On a robot's leg joint this piece holds an angle sensor over the turning shaft, and an air valve beside it. Heights count from the link's middle plane and x from the joint's axis along the link: the link's flank is at 14 mm, with M4 threads at x = 49, y = ±8; the shaft's magnet ends at 17 mm, and a 1.6 mm board from x = -27 to 7, 30 wide, with plain holes for M3 x 10 button-head screws and thin nuts at x = -15 and 0, y = ±10 and its plug at x = -19, must hold its 1.2 mm thick chip 1.2 mm from the magnet. A pulley turns in between, its face at up to 16 mm, with clips from 24.5 out to 42 mm radius and 18.7 mm height. The 0.1 kg valve sits outside at x = 22, on two M3 x 25 screws at y = ±10 through its 18 mm body; twelve plates are needed a year.

The sensor gap sets the height: 17 + 1.2 + 1.2 + 1.6 = 21 mm, so the board screws flat against an underside at 21 mm. That also clears the pulley's clips. Acetal suits it, because it leaves the magnet's field alone, insulates the board's back and takes threads for so light a valve. Twelve pieces are milled from plate.

The arm is 7 mm thick, which is what the valve's screws have left after its body. Its foot stands on the link's flank from x = 43, 1 mm outside the clips, and two countersunk M4 screws hold it. Over the shaft the 32 mm wide arm grows into a round cover of 25 mm radius. A 10 x 11 mm window lets the plug through, and the board's four screw heads stand in 1 mm deep counterbores. Their nuts lie under the board, inside the ring of clips, and the screws end at 28 - 1 - 10 = 17 mm, 1 mm above the pulley's face.

CAD program (build123d, mm):

```python
"""Encoder plate."""

from build123d import *

CLEAR = {2: 2.4, 3: 3.4, 4: 4.5, 5: 5.5, 6: 6.6}
SINK = {3: 6.8, 4: 9.1}  # countersinks for ISO 10642
BLOCK = (42, 78, 28, 30)  # the link's block, which the foot stands on: from, to, width (flank to flank), height
SIDE_HOLES = [(49, z) for z in (-8, 8)]
SIDE_FOOT, SIDE_W, SIDE_T, SIDE_UNDER = (43, 56), 32, 7, 21
ENCODER_END = -30
COVER_R = 25
VALVE_AT = 22
ENCODER_HOLES = [(-15, -10), (-15, 10)]
PLUG_WINDOW = (-19, 10, 11)
COVER_HOLES, COVER_SINK = [*ENCODER_HOLES, (0, -10), (0, 10)], (6, 1)  # four button heads stand in shallow counterbores on the cover
VALVE_HOLES = (-10, 10)
UP = (Align.CENTER, Align.CENTER, Align.MIN)
DOWN = (Align.CENTER, Align.CENTER, Align.MAX)


def drill(plane, points, d, depth):
    """Holes that go down from a plane."""
    with Locations(*[plane.location * Pos(*p) for p in points]):
        Cylinder(d / 2, depth, align=DOWN, mode=Mode.SUBTRACT)


def countersink(plane, points, size, depth):
    with Locations(*[plane.location * Pos(*p) for p in points]):
        CounterSinkHole(CLEAR[size] / 2, SINK[size] / 2, depth + 1, counter_sink_angle=90)


SIDE_TOP = SIDE_UNDER + SIDE_T
VALVE_SCREWS = [(VALVE_AT, y) for y in VALVE_HOLES]


def side_plate(start, end, foot, seat, under, width, round_end, cover=0):
    """Stands on a foot and reaches over a joint; z is the distance from the link's middle."""
    with BuildPart() as plate:
        with BuildSketch(Plane.XY.offset(under)) as outline:
            with Locations(((start + end) / 2, 0)):
                Rectangle(end - start, width)
            if cover:
                with Locations((start, 0)):
                    Circle(cover)
                fillet([v for v in outline.vertices() if start < v.X < foot and abs(v.Y) > 1], round_end)
            else:
                fillet(outline.vertices().group_by(Axis.X)[0], round_end)
        extrude(amount=SIDE_T)
        with Locations(((foot + end) / 2, 0, seat)):
            Box(end - foot, width, under - seat, align=UP)
    return plate.part


def plug_window(under):
    x, length, width = PLUG_WINDOW
    return Plane.XY.offset(under) * Pos(x, 0) * RectangleRounded(length, width, 2.2)


top, window = Plane.XY.offset(SIDE_TOP), plug_window(SIDE_UNDER)
with BuildPart() as plate:
    add(side_plate(ENCODER_END + COVER_R, SIDE_FOOT[1], SIDE_FOOT[0], BLOCK[2] / 2, SIDE_UNDER, SIDE_W, 6, COVER_R))
    countersink(top, SIDE_HOLES, 4, SIDE_TOP)
    drill(top, VALVE_SCREWS, 3, SIDE_T)
    drill(top, COVER_HOLES, CLEAR[3], SIDE_T)
    drill(top, COVER_HOLES, *COVER_SINK)
    extrude(window, amount=SIDE_T, mode=Mode.SUBTRACT)

result = plate.part
```
